Six sloping legs carry the rover's roof, and each end of a leg has to grip a level pipe. That joint is yours: 12 on a rover, 24 a year.

Put the datum where the two axes cross. The level pipe is 28 mm in diameter and passes through; the joint slides on from the pipe's end and must then lock at any place along it. The leg leans 8° from square to the pipe. It is a 28 × 1.2 mm tube, cut square, and starts 21 mm from the datum. One wall of it has a 5.5 mm hole, 38 mm from the datum, facing square to the plane of pipe and leg.

In a gust the roof's drive can pull or push along a leg with 750 N. The frame must come apart again for repair, with hand tools, outdoors.

A block that is half clamp and half plug does both jobs. I start from sawn 36 mm square bar of 6061-T6, which leaves 3.9 mm beside a 28.2 mm bore. At 24 a year a casting mould wouldn't pay, and milling puts the 8° in simply: the block lies on an angle plate while the pipe's bore is cut.

The slanted bore rises toward one side, but still leaves about 4 mm under the shoulder on which the leg stands. Above the shoulder a spigot, 25.2 mm in diameter and 30 mm long, enters the leg's 25.6 mm bore. An M5 thread across it takes a screw through the leg's hole.

On the far side a 1.5 mm slit opens the bore, and an M5 screw across the ear closes it on the pipe. One cheek of the ear is cut back to form a flat seat for the head. Undoing that screw frees the joint.

The part in FreeCAD (millimetres):

```python
"""Leg end."""

import FreeCAD as App
import Part
from FreeCAD import Vector

X, Y, Z = Vector(1, 0, 0), Vector(0, 1, 0), Vector(0, 0, 1)
CLEAR = {3: 3.4, 4: 4.5, 5: 5.5, 6: 6.6, 8: 9, 10: 11, 12: 12.5}  # clearance holes
TUBE_PLAY = 0.4  # of what goes into a tube's raw bore
PIPE_D = 28
PIPE_WALL = 1.2
PIPE_PLAY = 0.2
CLAMP_WALL = 4
CLAMP_SCREW = 6.5
CLAMP_STEP = 1.5
CLAMP_SEAT = 8
SLIT = 1.5
LEG_LEAN = 8
END_LOW, END_TOP, END_SPIGOT_L, END_SPIGOT_D, END_SCREW_Z, END_EAR_Z = -29, 21, 30, PIPE_D - 2 * PIPE_WALL - TUBE_PLAY, 38, -23


def clamp_side(d1, d2):
    return max(d1, d2) + 2 * CLAMP_WALL


def drill(piece, d, depth, way, point):
    """A hole in the piece, from the point along way."""
    return piece.cut(Part.makeCylinder(d / 2, depth, point, way))


def pinch(piece, side, end, screw_z, step_z):
    """The slit, screw seat and screw hole at the low end of a clamp. The screw comes from +y; end is the end's z."""
    reach = step_z - end
    piece = piece.cut(Part.makeBox(side, SLIT, reach + 7, Vector(-side / 2, -SLIT / 2, end)))
    piece = piece.cut(Part.makeBox(side, side, reach, Vector(-side / 2, CLAMP_SEAT, end)))
    piece = drill(piece, CLEAR[5], side, Y, Z * screw_z)
    return drill(piece, 5, side, Y * -1, Z * screw_z)  # tapped M5


END_STEP_Z = END_EAR_Z + CLAMP_SCREW - CLAMP_STEP


def make_leg_end():
    """The spigot goes into the leg, along z; the bore lies aslant by the leg's lean."""
    side, slant = clamp_side(PIPE_D, PIPE_D), App.Rotation(Y, LEG_LEAN).multVec(X)
    block = Part.makeBox(side, side, END_TOP - END_LOW, Vector(-side / 2, -side / 2, END_LOW))
    spigot = Part.makeCylinder(END_SPIGOT_D / 2, END_SPIGOT_L, Vector(0, 0, END_TOP))
    tip = [e for e in spigot.Edges if abs(e.CenterOfMass.z - END_TOP - END_SPIGOT_L) < 1e-4]
    end = block.fuse(spigot.makeChamfer(0.8, tip))
    end = drill(end, PIPE_D + PIPE_PLAY, 2 * side, slant, slant * -side)
    end = drill(end, 5, side, Y, Vector(0, -side / 2, END_SCREW_Z))  # tapped M5
    return pinch(end, side, END_LOW, END_EAR_Z, END_STEP_Z)


result = make_leg_end()
Part.show(result)
```
